Inside a sealed switch, this part turns a sprung copper bridge from the knob. Heights are from the fixed contacts' faces, in mm.

1. Bridge 41 x 12.7 x 6.35, rising 0 to 3; its round-ended carrier, radius 10.6, reaches 10.85.
2. Spring, 9 across, standing on the bridge: upper end at 24.95, up to 108 N.
3. Housing: chamber radius 23.55, roof at 10.8. Above it a seal bore, radius 12.2, to 16.1, then radius 10.65 up to a lip at 24.2, 2.3 thick, with an 8.8 radius hole.
4. Fixed wedges hang from the roof to 8.9. Their flanks lie 8.65 from the bridge's centreline at both ends of a 120° travel; 5 N·m.
5. O-ring 21 x 2.
6. Knob: stem radii 6.55 to 8.4, foot at 13.5; lugs 5 and 3 wide at −10° and 170°, radius 10.4, at 17.8 to 23.8. With it removed, fingers must find no grip.
7. Terminal base: a rim under the drum, radius 22.25 to 23.55, reaches 0.3.

Drive, guide, seal seat and stops all turn together, so they are one moulding in PA6-GF30.

The drum has 23.2 mm radius and its underside clears the fixed contacts by 0.6 mm and the terminal base's rim by 0.3 mm. A pocket 13.3 mm wide turns the bridge but lets it rise and rock. The pocket's 2 mm walls stand up 1.9 mm above the drum and meet the wedges. At 5 N·m that gives about 14 MPa.

The spring sits in a closed tower, and its force presses the neck's end against the lip. The O-ring lies on an open step of 10.5 mm radius, squeezed 15%. The mould parts at the drum's rim, so no flash crosses the seal.

Slots for the knob's lugs end 1.3 mm above the O-ring's space. With the knob out, the smooth round tower ends level with the top of the lip, so fingers find no hold.

CAD program (CadQuery, mm):

```python
"""Rotor. Carries the bridge round; z = 0 is the top of its disc, 8.6 above the fixed contacts' faces.
Names in _Z are heights over the switch's mounting face, which lies 33.5 below the contacts' faces."""

from math import radians, tan
import cadquery as cq

WALL = 2.3
DRAFT = 0.5
PLAY = 0.15
BREAK = 0.3
LEAD_IN = 0.6
WIDTH = 69.5
EDGE = 1
COLLAR_Z = 46.6
LIP_R, LIP_Z = 8.8, 57.7  # bayonet lip, on a turret that shrouds the rotor
GLAND_R = 12.2
GLAND_Z = 49.6
GLAND_W = 2.6
BASE_Z = 31.5
OFF_LIFT = 1.5
PROUD = 2
BRIDGE_L = 41
BRIDGE_W = 12.7
BRIDGE_T = 6.35
CARRIER_R = 10.6
SPRING_FITTED = 17.1
ROTOR_Z, ROTOR_R, ROTOR_H, ROTOR_T = 42.1, 23.2, 8, 2
NECK_R, TOWER_R, SPRING_BORE = 10.5, 6.4, 9.7
STEM_R = 8.4
LUG_H = 6
LUGS = [(-10, 5), (170, 3)]  # angle and width: unequal, so that they enter lip and rotor one way only
LUG_PLAY = 0.4
LEAN = tan(radians(DRAFT))
CONTACT_Z = BASE_Z + PROUD
BRIDGE_Z = CONTACT_Z + OFF_LIFT
SPRING_Z = BRIDGE_Z + BRIDGE_T
ROOF_Z = COLLAR_Z - WALL
HUB_Z = GLAND_Z - GLAND_W
STOP_H = ROOF_Z - ROTOR_Z - 2 * PLAY
CHANNEL_W = BRIDGE_W + 4 * PLAY + 2 * ROTOR_T  # over the walls of the rotor's pocket


def level(z):
    return cq.Workplane("XY", origin=(0, 0, z))


def lugs(radius, gap, depth):
    """The knob's two lugs out to a radius, with a gap on each side"""
    outline = cq.Workplane("XY")
    for angle, width in LUGS:
        lug = (
            cq.Workplane("XY")
            .center(radius / 2, 0)
            .rect(radius, width + 2 * gap)
            .extrude(-depth, taper=DRAFT)
            .rotate((0, 0, 0), (0, 0, 1), angle)
        )
        outline = outline.union(lug)
    return outline.cut(cq.Workplane("XY").circle(STEM_R - PLAY).extrude(-depth))


hub, neck, seat = HUB_Z - ROTOR_Z, LIP_Z - ROTOR_Z, SPRING_Z + SPRING_FITTED - ROTOR_Z
lean = LEAN * (neck + WALL - hub)

# drum, hub, the neck that is O-ring seat and thrust face, and the spring's tower
section = (
    cq.Sketch()
    .polygon([
        (0, -ROTOR_H), (ROTOR_R, -ROTOR_H), (ROTOR_R - PLAY, 0), (GLAND_R, 0), (GLAND_R - PLAY, STOP_H + EDGE),
        (GLAND_R - PLAY, hub), (NECK_R, hub), (NECK_R, hub + GLAND_W), (NECK_R - lean, neck),
        (LIP_R, neck), (STEM_R + PLAY, hub), (TOWER_R, hub), (TOWER_R - lean, neck + WALL),
        (0, neck + WALL), (0, -ROTOR_H),
    ])
    .vertices(cq.selectors.NearestToPointSelector((TOWER_R, neck + WALL, 0)))
    .chamfer(LEAD_IN)
    .reset()
    .vertices(cq.selectors.NearestToPointSelector((NECK_R, neck, 0)))
    .fillet(BREAK)
    .reset()
)
rotor = cq.Workplane("XZ").placeSketch(section).revolve(360, (0, 0, 0), (0, 1, 0))

# the pocket's walls stand up as stops
stops = cq.Sketch().circle(ROTOR_R - 2 * PLAY).rect(WIDTH, CHANNEL_W, mode="i")
rotor = rotor.union(level(0).placeSketch(stops).extrude(STOP_H))

# bridge pocket, open on top beside the hub
rotor = rotor.cut(
    level(-ROTOR_H)
    .rect(BRIDGE_L + 6 * PLAY, CHANNEL_W - 2 * ROTOR_T)
    .extrude(ROTOR_H + STOP_H, taper=DRAFT)
)

# guide for the carrier
rotor = rotor.cut(
    level(-ROTOR_H)
    .circle(CARRIER_R + 2 * PLAY)
    .extrude(ROTOR_H + hub - ROTOR_T, taper=DRAFT)
)
rim = rotor.faces("<Z").val().innerWires()[0].Edges()
rotor = rotor.newObject(rim).chamfer(BREAK)

# two cored segments
segments = (
    cq.Sketch()
    .circle(ROTOR_R - ROTOR_T)
    .circle(CARRIER_R + 2 * PLAY + ROTOR_T, mode="s")
    .rect(WIDTH, CHANNEL_W, mode="s")
)
rotor = rotor.cut(level(-ROTOR_H).placeSketch(segments).extrude(ROTOR_H - ROTOR_T, taper=DRAFT))

rotor = rotor.cut(level(0).circle(SPRING_BORE / 2).extrude(seat, taper=DRAFT))

# slots for the knob's lugs, sunk under the housing's lip
rotor = rotor.cut(lugs(GLAND_R, PLAY, LUG_H + 2 * LUG_PLAY).translate((0, 0, neck)))

result = rotor
```
